Link between shoulder and elbow of a long-reach welding robot. Datum: shoulder axis along y; elbow axis parallel, at z = 1,150; x forward.

- Shoulder output: 220 disc, face at y = 198 looking +y. M16 threads: nine on a 184 circle (60°, 180°, 300°, each ±17.5°), three on 128. Case 330 across to y = 140, then 260 to 188.
- Elbow output: 160 disc, face at y = 106. M12: nine on 130 (±18°), three on 88. Case 272 across, to y = 98.
- Centre bolt heads stand 7 and 5 mm proud.
- Peak torques 8,800 and 3,100 N m.
- Turret buffers, 48 across: tops at (55, 166, −237), facing 45° up and forward, and (−290, 190, −107), facing up. They stop the arm past +135° and −90°.
- Elbow buffers, 30 across, land at (96, 130, 1003) and (−92, 130, 1025).
- Harness ties on the +y side, a grease outlet at the shoulder and an inlet at the elbow, zero marks, a hoisting thread.
- 400 yearly.

Stiffness decides here, so I choose ductile iron, cast hollow in sand: a closed box with a 9 mm wall, waisted between two round hubs. At z = 420 the box is 170 by 127 mm. Between the two peak torques the moment there is about 6,700 N m, which gives 31 MPa.

Both reducer seats open toward −y, so they are bored in one set-up and their axes stay parallel. The webs behind them are 26 and 20 mm thick, with pockets for the centre bolts. At 8,800 N m each M16 must hold 8.6 kN by friction, or 58 kN of preload at 0.15.

A lug and ledge are there for the forward turret buffer, but as drawn they meet it too late: at +135° the lug's face is 24 mm off the rubber, and the ledge clips only 1 mm of its rim. The arm runs on to about +141°, where the lug meets the turret's iron beside the buffer as soon as the rubber. Before the part is made, a pad with its face at x = 120, from y = 146 to 186 and z = 188 to 222, must replace the ledge; it takes the buffer 2° past the range. The rear buffer lands on the arm's own flank. A ribbed lug and a pad take the elbow's buffers. Three 56 mm holes in the +y wall support the core and let the sand out. Raised pads beside them take the harness ties.

The hoisting thread opens on the cast round of the elbow hub, where the 35 mm collar of an M16 eyebolt stands 1.4 mm off at both sides. A flat 40 mm across, 2 mm deep, must be milled there before the arm is lifted by it.

The part in build123d (millimetres):

```python
"""Lower arm."""

import math
from collections import namedtuple
from functools import cache
from build123d import *

ARM_LENGTH = 1150
STOCK = 3  # machining stock on castings
LEAD_IN = 0.5
PITCH = {4: 0.7, 5: 0.8, 6: 1, 8: 1.25, 10: 1.5, 12: 1.75, 16: 2, 20: 2.5}
TAP_DRILL = {4: 3.3, 5: 4.2, 6: 5, 8: 6.8, 10: 8.5, 12: 10.2, 16: 14}
CLEAR = {4: 4.5, 5: 5.5, 6: 6.6, 8: 9, 10: 11, 12: 13.5, 16: 17.5, 20: 24}
SINK = {4: 8, 5: 10, 6: 11, 8: 15, 10: 18, 12: 20, 16: 26}
MARK_DEPTH = 0.5


def point(axis, level, at=(0, 0)):
    """The point at that level on an axis; at holds the other two coordinates in the order x, y, z."""
    u, v = at
    return Vector({"X": (level, u, v), "Y": (u, level, v), "Z": (u, v, level)}[axis])


def on(way, level, spots=((0, 0),), turn=0):
    """Planes on the face at that level, which looks along way ("+X" ... "-Z")."""
    return [Plane(point(way[1], level, at), point(way[1], 0, polar(2, [turn])[0]), point(way[1], int(way[0] + "1"))) for at in spots]


def across(plane, spots):
    return [Plane(plane.from_local_coords(at), plane.x_dir, plane.z_dir) for at in spots]


def polar(pcd, angles, about=(0, 0)):
    return [(about[0] + pcd / 2 * math.cos(math.radians(a)), about[1] + pcd / 2 * math.sin(math.radians(a))) for a in angles]


def evenly(count, first=0):
    return [first + 360 * k / count for k in range(count)]


def corners(us, vs):
    return [(us[0], vs[0]), (us[1], vs[0]), (us[1], vs[1]), (us[0], vs[1])]


def outline(points, r=0):
    area = sum(a[0] * b[1] - a[1] * b[0] for a, b in zip(points, [*points[1:], points[0]]))
    with BuildSketch() as sketch:
        Polygon(*(points if area > 0 else points[::-1]), align=None)
        if r:
            fillet(sketch.vertices(), r)
    return sketch.sketch


def prism(axis, points, a, b, r=0, edge=0, mode=Mode.ADD):
    """An outline with corners of radius r, extruded from a to b along an axis; edge rounds both rims."""
    plane = {"X": Plane.YZ.offset(a), "Y": Plane.XZ.offset(-a), "Z": Plane.XY.offset(a)}[axis]
    with BuildPart() as part:
        extrude(plane * outline(points, r), b - a, dir=point(axis, 1))
        if edge:
            rims = part.edges().group_by(getattr(Axis, axis))
            fillet(rims[0] + rims[-1], edge)
    add(part.part, mode=mode)


def block(xs, ys, zs, r=0, mode=Mode.ADD):
    with BuildPart() as part:
        with Locations(tuple(sum(span) / 2 for span in (xs, ys, zs))):
            Box(*(span[1] - span[0] for span in (xs, ys, zs)))
        if r:
            fillet(part.edges(), r)
    add(part.part, mode=mode)


def barrel(axis, profile, at=(0, 0), r=0, mode=Mode.ADD):
    """A profile of (radius, level) revolved about an axis; r rounds its corners off the axis."""
    with BuildPart() as part:
        with BuildSketch(Plane.XZ) as sketch:
            Polygon(*profile, align=None)
            if r:
                fillet([v for v in sketch.vertices() if v.X > 0.1], r)
        revolve(axis=Axis.Z)
    add(on("+" + axis, 0, [at])[0].location * part.part, mode=mode)


def rod(axis, d, a, b, at=(0, 0), bore=0, r=0, mode=Mode.ADD):
    barrel(axis, corners((bore / 2, d / 2), (a, b)), at, r, mode)


def flowing(axis, rows, inset=0):
    """A loft through rounded sections: rows of (level, u0, u1, v0, v1, corner radius)."""
    with BuildPart() as part:
        for level, u0, u1, v0, v1, r in rows:
            with BuildSketch(on("+" + axis, level, [((u0 + u1) / 2, (v0 + v1) / 2)])[0]):
                RectangleRounded(u1 - u0 - 2 * inset, v1 - v0 - 2 * inset, r - inset)
        loft()
    return part.part


Cut = namedtuple("Cut", "kind name planes d depth above shape")


def bored(name, planes, d, depth, above=0):
    return [Cut("bore", name, planes, d, depth, above, None)]


def seat(name, planes, d, depth, lead_in=LEAD_IN):
    """An H7 bore with its lead-in."""
    return [Cut("seat", name, planes, d, depth, 0, lead_in)]


def tapped(name, planes, m, depth, through=False):
    return [Cut("tap", name, planes, m, depth, 0, through)]


def drilled(name, planes, m, depth, sunk=0):
    """Clearance holes for screws whose heads bear on the planes; sunk: the height of the counterbore over them."""
    return (bored(name + " counterbores", planes, SINK[m], 0, sunk) if sunk else []) + [Cut("drill", name, planes, CLEAR[m], depth, 0, m)]


def marked(name, planes, length):
    """An engraved line along the plane's x. Each axis has one on both its links, and they stand in line at its zero."""
    return [Cut("mark", name, planes, 0, MARK_DEPTH, 1, length)]


def drill_depth(cut):
    """How deep the full diameter of the drill goes."""
    if cut.kind == "tap":
        return cut.depth + 3 * PITCH[cut.d] + (1 if cut.shape else 0)
    return cut.depth + (3 if cut.kind == "ream" else 0.5)


def tap_depth(cut):
    return cut.depth + (2 * PITCH[cut.d] if cut.shape else 0)


def cutter(cut):
    """What one cut takes away."""
    r, top, floor = cut.d / 2, cut.above, -cut.depth
    with BuildPart() as part:
        if cut.kind == "face":
            Box(*cut.shape, top, align=(Align.CENTER, Align.CENTER, Align.MIN))
        elif cut.kind == "pocket":
            prism("Z", cut.shape, floor, top, r)
        elif cut.kind == "slot":
            with BuildSketch():
                SlotOverall(cut.shape, cut.d)
            extrude(amount=floor)
        elif cut.kind == "groove":
            rod("Z", cut.d + cut.shape, floor, top, bore=cut.d - cut.shape)
        elif cut.kind == "mark":
            prism("X", [(0, floor), (top - floor, top), (floor - top, top)], -cut.shape / 2, cut.shape / 2)
        elif cut.kind == "seat" and cut.shape:
            barrel("Z", [(0, 0), (0, floor), (r, floor), (r, -cut.shape), (r + cut.shape, 0)])
        elif cut.kind in ("bore", "seat", "recess"):
            rod("Z", cut.d, floor, top)
        else:
            core, end = (TAP_DRILL[cut.d] / 2 if cut.kind == "tap" else r), -drill_depth(cut)
            thread = [(core, -tap_depth(cut)), (r, -tap_depth(cut))] if cut.kind == "tap" else []
            barrel("Z", [(0, 0), (0, end - core * math.tan(math.radians(20))), (core, end), *thread, (r, 0)])
    return part.part


def machine(cuts):
    """First the faces and pockets, then the bores, then the holes."""
    for kinds in (("face", "pocket"), ("bore", "seat", "slot", "groove"), ("drill", "tap", "ream", "recess", "mark")):
        tools = [(cutter(cut), cut.planes) for cut in cuts if cut.kind in kinds]
        if tools:
            add([plane.location * tool for tool, planes in tools for plane in planes], mode=Mode.SUBTRACT)


TIE_PITCH = 30
TIE_PAD = corners((-12, 12), (-24, 24))


def tie_screws(at, along_u=False):
    return [(at[0] + k, at[1]) if along_u else (at[0], at[1] + k) for k in (-TIE_PITCH / 2, TIE_PITCH / 2)]


def around(at, spots):
    return [(at[0] + u, at[1] + v) for u, v in spots]


J2_CARRIER_D = 220
J2_FACE = 198
J2_CARRIER_BOLTS = polar(184, [a + k for a in evenly(3, 60) for k in (-17.5, 0, 17.5)]) + polar(128, evenly(3, 60))
J2_MARK_R = 174
ARM_WALL = 9
HUB_D, HUB_Y, HUB_WEB = 330, (143, 280), 224
CROWN_D, CROWN_Y, CROWN_WEB = 222, (101, 212), 126
J3_AT = (0, ARM_LENGTH)
ARM_ROWS = [(z, -half, half, y0, y1, 20) for z, half, y0, y1 in (  # height, half width, near and far face
    (45, 156, 150, 277), (130, 129, 151, 283), (215, 104, 154, 289), (300, 90, 159, 292), (420, 85, 162, 289), (560, 83, 155, 274),
    (700, 82, 144, 257), (840, 82, 132, 242), (960, 83, 123, 230), (1050, 90, 119, 220), (1135, 106, 118, 209))]
CORE_HOLES, CORE_HOLE_D = [(0, 420), (0, 640), (0, 860)], 56
ARM_TIES = on("+Y", 297, [(0, 300)], -90) + on("+Y", 284, [(0, 530)], -90) + on("+Y", 259, [(-20, 750)], -65)  # pads
DRAIN_ANGLES, DRAIN_CIRCLE, DRAIN_D, CORE_STAY = (200, 250, 290, 340), 248, 20, (0, ARM_LENGTH - 123)
J3_CARRIER_D, J3_FACE = 160, 106
J3_CARRIER_BOLTS = polar(130, [a + k for a in evenly(3, 60) for k in (-18, 0, 18)]) + polar(88, evenly(3, 60))
J3_STOP_R, J3_STOP_Y, J3_BUFFER_HEIGHT, LUG_FLANKS, J3_FRONT_STOP = 175, 130, 15, (14, 33), 66
J3_REAR_STOP, REAR_PAD_X, REAR_PAD_DROP = -199, -92, 125
J3_BUFFERS = [Plane(Rot(0, -LUG_FLANKS[0], 0) * on("-Z", 0, [(J3_STOP_R, J3_STOP_Y)])[0].location),
              Plane(Rot(0, -J3_REAR_STOP, 0) * on("+X", REAR_PAD_X - J3_BUFFER_HEIGHT, [(J3_STOP_Y, -REAR_PAD_DROP)], 90)[0].location)]
J3_STOP_FACE = [(p.X, p.Z) for u in (-35, 21) for p in [(Pos(0, 0, ARM_LENGTH) * Rot(0, J3_FRONT_STOP, 0) * J3_BUFFERS[0].location * Pos(u, 0, J3_BUFFER_HEIGHT)).position]]
J2_POINTER_Y, J3_POINTER_Y, J3_MARK_R = 109, (103, 111), 132


@cache
def arm_core():
    with BuildPart() as part:
        add(flowing("Z", ARM_ROWS, ARM_WALL))
        rod("Y", HUB_D - 22, 0, 400, mode=Mode.SUBTRACT)
        rod("Y", CROWN_D - 12, 0, 400, J3_AT, mode=Mode.SUBTRACT)
        for at in CORE_HOLES:
            rod("Y", CORE_HOLE_D, 200, 330, at)
    return part.part


@cache
def lower_arm_casting():
    with BuildPart() as lugs:
        prism("X", [(165, 186), (152, 186), (124, 276), (124, 288), (165, 288)], 58, 104, r=3, edge=2)  # the lug that meets the J2 buffer, and its ledge
        block((40, 124), (136, 176), (178, 192), r=3)
        prism("Y", [(44, 1035), *J3_STOP_FACE, (107, 962), (86, 925), (74, 925)], 114, 152, r=3, edge=2)  # the ribbed lug and the pad that meet the J3 buffers
        prism("Y", [(58, 1024), (81, 945), (97, 984)], 105, 118, r=2, mode=Mode.SUBTRACT)
        block((REAR_PAD_X, -60), (114, 152), (ARM_LENGTH - REAR_PAD_DROP - 20, ARM_LENGTH - REAR_PAD_DROP + 20), r=2)
        prism("Z", [(-180, J2_POINTER_Y), (-168, J2_POINTER_Y), (-168, 146), (-158, 146), (-158, 170), (-180, 170)], -8, 8, r=2)  # the pointers of J2 and J3
        prism("Y", around(J3_AT, [(-18, 102), (18, 102), (5, J3_MARK_R + 6), (-5, J3_MARK_R + 6)]), *J3_POINTER_Y, r=2)
    with BuildPart() as part:
        add(flowing("Z", ARM_ROWS))
        rod("Y", HUB_D, HUB_Y[0] - STOCK, HUB_Y[1], r=8)
        rod("Y", CROWN_D, CROWN_Y[0] - STOCK, CROWN_Y[1], J3_AT, r=8)
        add(lugs.part)
        for pad in ARM_TIES:
            extrude(pad.offset(STOCK) * outline(TIE_PAD, 6), -12 - STOCK)
        add(arm_core(), mode=Mode.SUBTRACT)
        barrel("Y", [(0, HUB_WEB + STOCK), (136, HUB_WEB + STOCK), (144, 320), (0, 320)], r=12, mode=Mode.SUBTRACT)
        barrel("Y", [(0, 120), (144, 120), (140, J2_FACE - 6), (0, J2_FACE - 6)], r=5, mode=Mode.SUBTRACT)
        barrel("Y", [(0, CROWN_WEB + STOCK), (90, CROWN_WEB + STOCK), (96, 250), (0, 250)], J3_AT, r=8, mode=Mode.SUBTRACT)
        for at in [*polar(DRAIN_CIRCLE, DRAIN_ANGLES), CORE_STAY]:
            rod("Y", DRAIN_D, 100, 250, at, mode=Mode.SUBTRACT)
    return part.part


ARM_PLUGS = on("+Y", HUB_WEB, [(40, 0)]) + on("+Y", CROWN_WEB, [(30, ARM_LENGTH)])
LOWER_ARM_CUTS = [
    *bored("hub face", on("-Y", HUB_Y[0]), HUB_D + 2, 0, STOCK),
    *seat("J2 pilot", on("-Y", J2_FACE - 6), J2_CARRIER_D, 6),
    *bored("J2 draw bolt room", on("-Y", J2_FACE), 44, 10),
    *bored("crown face", on("-Y", CROWN_Y[0], [J3_AT]), CROWN_D + 2, 0, STOCK),
    *seat("J3 pilot", on("-Y", CROWN_Y[0], [J3_AT]), J3_CARRIER_D, J3_FACE - CROWN_Y[0]),
    *bored("J3 draw bolt room", on("-Y", J3_FACE, [J3_AT]), 36, 8),
    *bored("J2 bolt face", on("+Y", HUB_WEB), 220, 0, STOCK),
    *drilled("J2 bolts", on("+Y", HUB_WEB, J2_CARRIER_BOLTS), 16, HUB_WEB - J2_FACE),
    *bored("J3 bolt face", on("+Y", CROWN_WEB, [J3_AT]), 156, 0, STOCK),
    *drilled("J3 bolts", on("+Y", CROWN_WEB, around(J3_AT, J3_CARRIER_BOLTS)), 12, CROWN_WEB - J3_FACE),
    *tapped("J2 grease plug", ARM_PLUGS[:1], 12, HUB_WEB - J2_FACE, through=True),
    *tapped("J3 grease plug", ARM_PLUGS[1:], 12, CROWN_WEB - J3_FACE, through=True),
    *tapped("hoisting hole", on("+Z", ARM_LENGTH + CROWN_D / 2, [(0, 165)]), 16, 21, through=True),
    *marked("J2 zero", on("-Y", J2_POINTER_Y, [(-J2_MARK_R, 0)]), 14),
    *marked("J3 zero", on("+Y", J3_POINTER_Y[1], [(0, ARM_LENGTH + J3_MARK_R + 2)], 90), 10),
    *[cut for pad in ARM_TIES for cut in bored("tie pad", [pad], 56, 0, STOCK) + tapped("tie screws", across(pad, tie_screws((0, 0))), 6, 17, through=True)]]
blank = lower_arm_casting()
cuts = LOWER_ARM_CUTS

with BuildPart() as part:
    add(blank)
    machine(cuts)

result = part.part
```
